- A horizontal member between two uprights of a machine hood. The uprights' facing sides are 820 mm apart.
- Each upright has a 9 mm hole on the member's centre line. An M8 bolt comes through it and reaches 16 mm past the upright's face.
- The uprights are 40 mm wide, and the member must not stand out beyond them.
- Used in five places: two form the bridge that carries a linear axis, two frame a control panel, and one closes the rear top edge. Each place has M5 fixings at other points along the length, on up to three sides.
- Load, in the bridge: 200 N at mid-span, from the weight and overhang of the axis. Sag up to 0.5 mm is allowed.
- Clean indoor air; visible.
- 1,000 a year.

Five places with different fixing points call for a member that accepts a screw anywhere. A 40 x 40 mm slotted profile does: M5 nuts slide to any position on all four sides, so one part covers every place and only its ends need work.

It is sawn to 820 mm, and its core is tapped M8 to 22 mm at both ends, which leaves room beyond the bolt's 16 mm. The square-sawn ends bear on the uprights.

The section has a second moment of about 104,000 mm4. With freely tilting ends, 200 N at mid-span gives 200 x 820³ / (48 x 69,000 x 104,000) = 0.32 mm, within the 0.5 mm allowed. The bending stress is 41,000 / 5,200 = 8 MPa. Alloy 6063 extrudes cleanly and anodises well, which suits a visible part.

The model, in CadQuery:

```python
"""Cross rail."""

import cadquery as cq

POST_X = 430
PROFILE, SLOT, LIP, SLOT_DEPTH, CORE = 40, 8.2, 3, 11, 6.8
INNER_X = POST_X - PROFILE / 2


def mirrored_half(points):
    return points + [(-a, b) for a, b in reversed(points) if a]


def profile(length, taps=(1, 1)):
    """A length of profile up from z = 0, its cores tapped M8 at the ends named."""
    half = PROFILE / 2
    body = (
        cq.Workplane("XY")
        .rect(PROFILE, PROFILE)
        .extrude(length)
        .edges("|Z")
        .fillet(2)
    )

    slot = (
        cq.Workplane("XY")
        .polyline(mirrored_half([(SLOT / 2, half + 1), (SLOT / 2, half - LIP), (10, half - LIP), (10, 13), (7.25, half - SLOT_DEPTH)]))
        .close()
        .extrude(length)
    )
    for a in (0, 90, 180, 270):
        body = body.cut(slot.rotate((0, 0, 0), (0, 0, 1), a))

    body = body.faces(">Z").workplane(origin=(0, 0, length)).hole(CORE)
    body = (
        body.faces(">Z")
        .workplane(origin=(0, 0, length))
        .rarray(30, PROFILE - 10, 2, 2)
        .rect(5.6, 5.6)
        .cutThruAll()
    )

    for wanted, z, end in zip(taps, (0, length), ("<Z", ">Z")):
        if wanted:
            body = body.faces(end).workplane(origin=(0, 0, z)).hole(8, 22)
    return body


result = profile(2 * INNER_X)
```
